Four of these hold a 5 kg desktop plotter 20 mm above the desk. The machine's head starts and stops many times a minute, and the machine must not creep or scratch the desk.

Each foot sits under a folded steel tab, 2 mm thick, with a 4.5 mm hole. The hole's centre is 8 mm from the tab's outer face. The tab's flat underside runs from 3.5 to 12 mm behind that face. Above the tab, 16 mm is free.

Count on 20 N per foot, since the load is never shared evenly. Nothing metal may touch the desk. With 2,000 machines a year we need 8,000 feet.

Grip and a soft contact call for rubber, and 8,000 a year justify a simple mould. I choose natural rubber.

The foot is a cone 20 high, 17.5 across at the tab and 14.5 at the desk, so it draws easily from the mould. An M4 screw holds it from below through a 4.5 hole. Its head and a 9 mm washer sit in a well 9.4 across, 14 deep, which leaves a 6 mm rubber floor to clamp. With washer and button head 3 high together, the metal stays 11 above the desk.

The well opens to 10 at the bottom, and the outer edge is rounded by 1. The ring that touches the desk has about 47 mm², so 20 N presses with 20 / 47 = 0.4 MPa, which is light for rubber.

The tab supports only a strip of the foot's top. The clamped floor has to keep it upright.

The part in build123d (millimetres):

```python
"""Foot."""

from build123d import *

CLEAR = {3: 3.4, 4: 4.5, 5: 5.5}
BED_TOP = 40
TAB_H = 20
FOOT_H, FOOT_TOP_D, FOOT_END_D = BED_TOP - TAB_H, 17.5, 14.5
FOOT_WELL_D, FOOT_FLOOR = 9.4, 6


def corners_at(sketch, *points):
    """The vertices of a sketch nearest to the points."""
    return [sketch.vertices().sort_by_distance((*p, 0))[0] for p in points]


with BuildPart() as foot:
    with BuildSketch(Plane.XZ) as half:
        Polygon((FOOT_WELL_D / 2 + 0.3, 0), (FOOT_END_D / 2, 0), (FOOT_TOP_D / 2, FOOT_H), (CLEAR[4] / 2, FOOT_H), (CLEAR[4] / 2, FOOT_H - FOOT_FLOOR),
                (FOOT_WELL_D / 2, FOOT_H - FOOT_FLOOR), align=None)
        fillet(corners_at(half, (FOOT_END_D / 2, 0)), 1)
    revolve(axis=Axis.Z)

result = foot.part
```
